A cast control box of about 17 kg hangs on the side of an outdoor air conditioner, and each of two rails, 800 a year, lies between a pair of its feet and the casing. The pair's M8 bolts are 256 mm apart and clamp with up to 10 kN each; the feet span 336 mm over their ends, and their outer edge lies 16 mm from the bolts' line. The box's back must stand 12 mm off the casing, of which washers 2 mm thick and 24 mm across take up 2 mm, and a steel sleeve 14 mm across and 8.5 mm long goes round each bolt to carry the clamping force.

The weight is small, about 170 N over four bolts; what could hurt a light rail is the clamping. I use rectangular steel tube of 40 × 10 × 1.5 mm. Its 10 mm makes up the stand-off with the washers, and it is much lighter than solid bar.

Each bolt hole is 9 mm through the wall under the foot and opens to 14.5 mm in the wall towards the casing. The sleeve slips in from there and bears on the inside of the first wall: 1.5 + 8.5 = 10 mm. The clamping force then runs through the sleeve, and the tube can't collapse.

The holes lie 4 mm off the middle, which brings the tube's edge flush with the feet. At 340 mm the rail supports both feet over their full length.

It is sawn from stock and drilled in a jig. The ends are broken 0.2 mm, as hands can reach them, and the rail is powder-coated against rain.

The part in CadQuery (millimetres):

```python
"""Box rail."""

import cadquery as cq

BOTH = (-1, 1)
BRUSHED = 0.2  # cut edges of sheet and tube that a hand can meet are broken so far before coating
M8_CLEAR = 9
RAIL, RAIL_WALL, RAIL_R, RAIL_SPACING = (340, 40, 10), 1.5, 2, 252
SLEEVE_HOLE = 14.5
FOOT_BOLTS = (256, 260)
RAIL_HOLES = [(s * FOOT_BOLTS[0] / 2, (FOOT_BOLTS[1] - RAIL_SPACING) / 2) for s in BOTH]

bore = (
    cq.Workplane("YZ")
    .rect(RAIL[1] - 2 * RAIL_WALL, RAIL[2] - 2 * RAIL_WALL)
    .extrude(RAIL[0] / 2, both=True)
    .edges("|X")
    .fillet(RAIL_R - RAIL_WALL)
)
rail = (
    cq.Workplane("YZ")
    .rect(RAIL[1], RAIL[2])
    .extrude(RAIL[0] / 2, both=True)
    .edges("|X")
    .fillet(RAIL_R)
    .cut(bore)
    .faces("<X or >X")
    .edges()
    .chamfer(BRUSHED)
)

# bolt clearance in the top wall, sleeve holes in the bottom wall
bolt_holes = cq.Workplane("XY").pushPoints(RAIL_HOLES).circle(M8_CLEAR / 2).extrude(RAIL[2])
sleeve_holes = cq.Workplane("XY").pushPoints(RAIL_HOLES).circle(SLEEVE_HOLE / 2).extrude(-RAIL[2])

result = rail.cut(bolt_holes).cut(sleeve_holes)
```
